- Short link that holds an underwater thruster's can to a frame tube.
- The can is 76 mm in diameter, the frame tube 25 mm. Their axes are 72 mm apart and at right angles to each other; this part runs along the line between them.
- In two of its three places a 7 mm motor cable passes through it, and sealing resin at least 10 mm long is poured round the cable inside.
- Thrust is 80 N either way along the can's axis.
- Worst case, beside the towing point: 57 N m of bending and 570 N of tension, if the plates that should carry the tether took nothing.
- Under water to 100 m; 360 a year.

Only 21.5 mm remains between the can and the frame tube, so a single piece of tube welded at both ends does the job, with no room or need for a bolted joint. It is stainless steel 316, 22 mm outside with a 1.5 mm wall.

The towing case decides the section: 57 000/464 + 570/97 = 129 MPa, against a yield of about 200. Thrust alone gives only 80 × 59.5/464 = 10 MPa.

The 19 mm bore passes the 7 mm cable and leaves 6 mm of resin all round it; the 21.5 mm length holds the 10 mm plug.

The tube is sawn, then notched on the mill at one end to 76 mm and at the other to 25 mm, the second cut turned a quarter turn from the first because the two neighbours cross. One shape serves all three places.

The place without a cable needs a vent: no cable hole opens either neighbour's wall there, and the hot air shut in between them would blow through the last of the weld. The can's designer is therefore asked for a 3 mm hole through that can's wall, drilled before welding, 25 mm from the can's mouth and in the middle of the spot that this tube will cover. The air then escapes by the can's open mouth, and the tube stays dry afterwards. Both its welds must be watertight there, since a leak in either would reach the motor.

CAD program (CadQuery, mm):

```python
"""Stub."""

import cadquery as cq

TOW_WALL = 1.5  # the tubes that carry the tether's pull are the thicker
CAN_D = 76
STUB_REACH = 72
CROSS_TUBE_D = 25
STUB_D = 22

can = cq.Workplane("XY").circle(CAN_D / 2).extrude(200, both=True)
cross_tube = cq.Workplane("XZ", origin=(STUB_REACH, 0, 0)).circle(CROSS_TUBE_D / 2).extrude(200, both=True)

tube = (
    cq.Workplane("YZ")
    .circle(STUB_D / 2)
    .circle(STUB_D / 2 - TOW_WALL)
    .extrude(STUB_REACH)
    .cut(can)
    .cut(cross_tube)
)

result = tube
```
